Four rollers carry a rubber belt across the front of a toy rover. One is driven and three idle, and a single design must serve for all.

Datum: the roller's rear face, on its axis.
- A wall stands 0.2 mm behind.
- The shafts are crosses, 4.7 mm over the tips with 1.8 mm arms. They reach between 7.9 and 16 mm past the datum, and may lean by 2 degrees.
- The belt is 13.2 mm wide and made for rollers 17.2 mm across. Lugs on the middle of its inner face are 3 mm wide, 2.3 high, 3 long at the foot and 1 at the tip. They stand 8.5 mm apart.
- The belt pulls with up to 4 N. The driven roller passes about 20 N mm.
- The moulder allows four slides at most.
- 80,000 a year.

The belt must be driven by its lugs and kept from wandering, so a groove does both. It is 3.4 mm wide, which guides the 3 mm lugs with 0.2 mm a side. Its floor lies at a radius of 6.2 mm, just under the lugs' tips at 6.3. Six teeth bridge it and catch the lugs 1.9 mm deep. At the belt's middle they stand 9.5 mm apart, wider than the lugs, so that lugs on a stretched run still drop in.

A 7 mm boss at the back holds the rim 0.6 mm further off the wall. On a shaft that leans by 2 degrees the rim moves only 0.3 mm, so it stays clear.

The cross hole is 7.4 mm long, which the shortest shaft fills. Ahead of it a 7.4 mm well lets the longest pass through.

It is ABS, cupped from both ends so that the rim is about 1 mm thick and doesn't sink. Four slides close round it to form the groove and teeth.

CAD program (build123d, mm):

```python
"""Track hub. A cupped roller from its boss (z = 0) to its front, with a six-toothed sprocket in the groove that takes the track's lugs."""

import math
from build123d import *

GAP = 0.1  # the cross hole is so much wider than its shaft; also the draft's step on the body's walls
GRIP = 0.04  # interference a side on the narrow bead of the cross hole
DRAFT = 0.5
SLOPE = math.tan(math.radians(DRAFT))
HOLE_D = 4.9
SINK_H = 0.8
AXLE_D = HOLE_D - 2 * GAP  # the shaft over its tips, 0.2 under the round holes that it runs in
AXLE_ARM, LEAD_IN = 1.8, 0.3
BEAD_LAND, BEAD_RAMP, BLIND_BEAD_L = 1.4, 0.6, 1.7  # a cross hole goes on with about 30 N
WHEEL_HUB_D = 7
HUB_D, HUB_L, HUB_WALL, HUB_CUP, HUB_WELL_D, HUB_WELL = 17.2, 14, 1, 4, 7.4, 6.6
HUB_BOSS = 0.6  # stands behind the rim and takes the end thrust, so that the rim clears the wall on a cocked axle
HUB_MIDDLE = (HUB_BOSS + HUB_L) / 2
HUB_GROOVE_W, HUB_GROOVE_R, HUB_DIMPLE_R, HUB_DIMPLE_D, HUB_DIMPLE_H = 3.4, 6.2, 5.6, 1.3, 0.5
HUB_TEETH, HUB_TIP_R, HUB_TIP_W, HUB_ROOT_W = 6, 8.2, 2.6, 3.2
HUB_CORE_R, HUB_CORE = 5.1, 6.4


def spun(*points):
    """A solid of revolution about z from (radius, z) points."""
    with BuildPart() as solid:
        with BuildSketch(Plane.XZ):
            Polygon(*points, align=None)
        revolve(axis=Axis.Z)
    return solid.part


def cross(arm=AXLE_ARM, across=AXLE_D):
    with BuildSketch() as section:
        Rectangle(2 * across, arm)
        Rectangle(arm, 2 * across)
        Circle(across / 2, mode=Mode.INTERSECT)
    return section.sketch


def cross_hole(z0, z1, seat=None, blind=False):
    """Keys on a cross axle, and grips its four tips by a narrow bead. It has a lead-in at each mouth, and draft beyond its seat (from, to)."""
    arm, across, r, (a, b) = AXLE_ARM + GAP, AXLE_D + GAP, AXLE_ARM * 0.75, seat or (z0, z1)
    section, crest = cross(arm, across), AXLE_D / 2 - GRIP
    low, high = (b - BLIND_BEAD_L, b) if blind else ((a + b - BEAD_LAND) / 2, (a + b + BEAD_LAND) / 2)
    bead = spun((crest, low), (across / 2 + GRIP, low - BEAD_RAMP), (across / 2 + GRIP, high + BEAD_RAMP), (crest, high))
    mouths = [(z0, 1, a - z0)] if blind else [(z0, 1, a - z0), (z1, -1, z1 - b)]
    tools = []
    for z, way, run in mouths:
        ease = 2 * SLOPE * run
        mouth = cross(arm + 2 * ease, across + 2 * ease)
        cone = spun((0, 0), (r + LEAD_IN, 0), (r - LEAD_IN, 2 * LEAD_IN), (0, 2 * LEAD_IN))
        with BuildPart() as entry:
            add(cone)
            if run:
                extrude(mouth, amount=run, taper=math.degrees(math.atan(2 * SLOPE)))
        tools.append(entry.part.moved(Pos(0, 0, z) * Rot(90 - 90 * way, 0, 0)))
    with BuildPart() as hole:
        extrude(section.moved(Pos(0, 0, a)), amount=b - a)
        add(bead, mode=Mode.SUBTRACT)
        add(tools)
    return hole.part


r, inner, back, floor, well = HUB_D / 2, HUB_D / 2 - HUB_WALL, HUB_BOSS + HUB_CUP, HUB_L - HUB_CUP, HUB_L - HUB_WELL
body = spun((0, 0), (WHEEL_HUB_D / 2, 0), (WHEEL_HUB_D / 2 + GAP, HUB_CORE), (HUB_CORE_R - GAP, HUB_CORE), (HUB_CORE_R, back),
            (inner - GAP, back), (inner, HUB_BOSS), (r, HUB_BOSS), (r, HUB_L),
            (inner, HUB_L), (inner - GAP, floor), (HUB_WELL_D / 2, floor), (HUB_WELL_D / 2 - GAP, well), (0, well))
hole, root = cross_hole(0, well, (SINK_H, well - SINK_H)), HUB_GROOVE_R - 1
with BuildPart() as piece:
    add(body)
    with BuildSketch(Plane.XY.offset(HUB_MIDDLE)):
        Circle(HUB_D)
        Circle(HUB_GROOVE_R, mode=Mode.SUBTRACT)
        with PolarLocations(0, HUB_TEETH):
            Polygon((root, -HUB_ROOT_W / 2), (HUB_TIP_R - LEAD_IN, -HUB_TIP_W / 2), (HUB_TIP_R, LEAD_IN - HUB_TIP_W / 2),
                    (HUB_TIP_R, HUB_TIP_W / 2 - LEAD_IN), (HUB_TIP_R - LEAD_IN, HUB_TIP_W / 2), (root, HUB_ROOT_W / 2), align=None, mode=Mode.SUBTRACT)
    extrude(amount=HUB_GROOVE_W / 2, both=True, mode=Mode.SUBTRACT)
    with BuildSketch(Plane.XY.offset(floor)):
        with PolarLocations(HUB_DIMPLE_R, HUB_TEETH):
            Circle(HUB_DIMPLE_D / 2)
    extrude(amount=-HUB_DIMPLE_H, mode=Mode.SUBTRACT)
    add(hole, mode=Mode.SUBTRACT)

result = piece.part
```
